A camera sits on this plate, which closes the top of a tilting cradle. Datum: the middle of its underside, x along the tilt axis, which lies 22.9 mm below.

- Side plates: two, 6 mm thick, inner faces at x = ±31.1 mm. Each has two tabs, 12.2 mm wide and 6 mm high, at y = ±16.6 mm, and a pilot in its top edge at y = 0 for a No. 4 countersunk screw.
- Camera: 0.4 kg, centre of mass 40 mm above the plate, held by one 1/4-20 screw from below. Users want several positions in y to balance different cameras. The top must stay free of screw heads.
- Width in y: 55 mm at most, or it shortens the tilt range.
- Indoor use; 1,500 a year.

The camera needs a flat top, so everything that holds the plate is flush with it or below. I laser-cut it from 6 mm ABS, the same as the tabs' height, so the tabs end level with the surface. The two screws sit in countersinks 6.1 mm across.

The plate is 79.4 × 50.8 mm. Its four slots are 6.3 × 12.5 mm, 0.3 mm over the tabs. Outside the slots only 2.5 mm of sheet remains at each end, which is the plate's weakest spot against a knock.

Three 6.5 mm holes on the centre line, at y = -20, 0 and 10.2 mm, pass the camera screw.

Bending is no concern. With the camera in the middle, 3.9 × 68.2 / 4 = 67 N·mm acts on a section 31.3 mm wide after the holes, which gives about 0.4 MPa.

CAD program (OpenSCAD, mm):

```openscad
// Top plate.

$fn = 96;

T = 6;
PLAY = 0.3;                     // tab in slot
CORNER_R = 3;
TAPPING_CLEAR = 3.1;
TILT_FLANGE_T = 1.14;
BRACE_L = 31.75;
COLLAR_L = 4.6;
CHEEK_W = 45.4;
CHEEK_TAB = 12.2;
THIN_T = 3.18;
END_PLAY = 0.3;
TOP_L = 79.4;
TOP_W = 50.8;
PAYLOAD_D = 6.5;                // for a 1/4-20 camera screw
PAYLOAD_Y = [-20, 0, 10.2];
SINK_D = 6.1;
INNER = BRACE_L / 2;            // inner faces of the two supports that carry the cradle, from the plate's middle
OUTER = INNER + T;
CHEEK_X = OUTER + TILT_FLANGE_T + END_PLAY + THIN_T + COLLAR_L;
TOP_SCREWS = [for (side = [-1, 1]) [side * (CHEEK_X + T / 2), 0]];
eps = 0.01;

module plate_profile() {
    difference() {
        offset(r = CORNER_R)
            offset(delta = -CORNER_R)
                square([TOP_L, TOP_W], center = true);

        for (x = [-1, 1], y = [-1, 1])
            translate([x * (CHEEK_X + T / 2), y * (CHEEK_W - CHEEK_TAB) / 2])
                square([T + PLAY, CHEEK_TAB + PLAY], center = true);

        for (y = PAYLOAD_Y)
            translate([0, y])
                circle(d = PAYLOAD_D);
    }
}

module countersunk_hole() {
    translate([0, 0, -eps])
        cylinder(d = TAPPING_CLEAR, h = T + 2 * eps);
    // 90 degree sink
    translate([0, 0, T - SINK_D / 2])
        cylinder(r1 = 0, r2 = SINK_D / 2 + eps, h = SINK_D / 2 + eps);
}

difference() {
    linear_extrude(height = T)
        plate_profile();

    for (p = TOP_SCREWS)
        translate(p)
            countersunk_hole();
}
```
